Behind the front door, the top cover has a recess 125 mm wide and 31 mm deep through which tubes and leaks come down from the module above. This part is the recess's floor. Datum: centreline, cabinet front face, underside of the steel lid; x right, y back, depth down.

The lid has 3.4 mm holes at (±60, 34). The top cover's wall is 2.5 mm thick and curves round the recess from y 11 back to y 42; its rim ends at depth 8.7. The closed door's back lies at y 13. A leak funnel with a 12.1 mm spigot, 2.6 mm long, sits at (36, 25), its shoulder at depth 13. A 4 mm wash tube passes at (53, 17.5) and a 0.8 mm steel capillary at (46.5, 17.5); both arrive with their fittings already on. Door guides limit the width to x −121 and 97. It carries only its own weight, tubes and drips of the chromatograph's solvents. Make 2,000 a year.

It is a small tray hung from the lid, with holes, bosses and a raised edge, so at this volume it is moulded, in black flame-retardant polypropylene. PC-ABS would be wrong here: acetonitrile, one of the commonest solvents, cracks it, and soonest round the funnel, whose press fit keeps the hole's edge in tension. Polypropylene withstands such drips. It shrinks by about 1.5%, or 2 mm over the floor's width, and the mould is cut for that. It also creeps, so the press fit slackens in time, but the funnel's shoulder still rests on the floor.

The floor is 2 mm thick with its upper face at depth 13, where the funnel's shoulder needs it. It spans 136 mm and starts at y 14, 1 mm behind the closed door. A kerb rises round sides and rear to depth 9, just 0.3 mm short of the top cover's rim. It stands behind the recess's wall, so a drip that misses the funnel cannot run off to the sides or the rear.

Two bosses of 6.4 mm reach up to the lid and take tapping screws from above. The funnel presses into a plain 12 mm hole.

Tubes with fittings cannot be threaded through a hole, so both ways are slots open to the front. The wash tube's slot is 3.6 mm wide and ends in a 5 mm hole: the 4 mm tube snaps past the neck and stays.

The model, in FreeCAD:

```python
"""Inner cover. The dark floor of the upper recess, with a kerb behind the top cover's wall.

Here z points up: the lid's underside lies at z = 194, and the cabinet's front face at y = -220.
Moulded in black flame-retardant polypropylene, which acetonitrile doesn't crack; sizes are those after shrinkage.
"""

import math
import FreeCAD as App
import Part
from FreeCAD import Vector

DRAFT = 1
FRONT = -220
RECESS_HALF = 62.5
TOP_RIM = 185.3
SIDE_FRONT = -206
FUNNEL_AT, INNER_Z = (36, -195), (179, 181)
INNER_SCREWS = [(-60, -186), (60, -186)]
WASH_WAY = (53, -202.5)
PUMP_WAY = (46.5, -202.5)
LID = 194


def rect(u0, u1, v0, v1, r=0):
    return [(u0, v0, r), (u1, v0, r), (u1, v1, r), (u0, v1, r)]


def corners(outline):
    """Each corner with its radius, the directions in and out, and the angle that it turns to the left."""
    spots = [Vector(c[0], c[1], 0) for c in outline]
    for k, c in enumerate(outline):
        a = (spots[k] - spots[k - 1]).normalize()
        b = (spots[(k + 1) % len(spots)] - spots[k]).normalize()
        yield spots[k], c[2] if len(c) > 2 else 0, a, b, math.atan2(a.cross(b).z, a.dot(b))


def inset(outline, by):
    """The outline, convex and counterclockwise, moved inward."""
    moved = []
    for p, r, a, b, turn in corners(outline):
        q = p + Vector(-a.y - b.y, a.x + b.x, 0) * (by / (1 + a.dot(b)))
        moved.append((q.x, q.y, r and r - by))
    return moved


def wire(z, outline):
    up, runs = Vector(0, 0, z), []
    for p, r, a, b, turn in corners(outline):
        reach = r * math.tan(turn / 2)
        middle = p + (b - a).normalize() * (r * (1 / math.cos(turn / 2) - 1))
        runs.append((r, p - a * reach + up, middle + up, p + b * reach + up))
    edges = []
    for (r, start, middle, end), following in zip(runs, runs[1:] + runs[:1]):
        if r:
            edges.append(Part.Arc(start, middle, end).toShape())
        edges.append(Part.LineSegment(end, following[1]).toShape())
    return Part.Wire(edges)


def pad(start, end, outline, draft=0):
    """An outline extruded along z. Its sizes hold at start; draft narrows it toward end."""
    if draft:
        lean = abs(end - start) * math.tan(math.radians(draft))
        return Part.makeLoft([wire(start, outline), wire(end, inset(outline, lean))], True, True)
    return Part.Face(wire(start, outline)).extrude(Vector(0, 0, end - start))


def boss(start, end, d, spot, draft=0):
    """A round boss along z, d across at start."""
    at, way, length = Vector(*spot, start), Vector(0, 0, end - start), abs(end - start)
    if draft:
        return Part.makeCone(d / 2, d / 2 - length * math.tan(math.radians(draft)), length, at, way)
    return Part.makeCylinder(d / 2, length, at, way)


low, high = INNER_Z
outline = [(-68, SIDE_FRONT, 1), (68, SIDE_FRONT, 1), (68, -180, 4), (30, -170, 20), (-30, -170, 20), (-68, -180, 4)]
recess = [(-RECESS_HALF - 3, FRONT + 8), (RECESS_HALF + 3, FRONT + 8), (66, -181.5, 2), (30, -172, 18), (-30, -172, 18), (-66, -181.5, 2)]

cover = pad(low, TOP_RIM - 0.3, outline, draft=DRAFT)
cover = cover.cut(pad(TOP_RIM, high, recess, draft=DRAFT))
cover = cover.fuse([boss(high, LID, 6.4, s, draft=DRAFT) for s in INNER_SCREWS])
cover = cover.cut([boss(LID, high, 2.4, s, draft=0.5) for s in INNER_SCREWS])
cover = cover.cut(boss(high, low, 12, FUNNEL_AT))
# tubes are laid in from the front with their fittings on; the wash tube clips into its keyhole
for (x, y), w in ((WASH_WAY, 3.6), (PUMP_WAY, 3)):
    cover = cover.cut(pad(high, low, rect(x - w / 2, x + w / 2, SIDE_FRONT - 3, y + 1.5, 1.4)))
cover = cover.cut(boss(high, low, 5, WASH_WAY))

result = cover.removeSplitter()
Part.show(result)
```
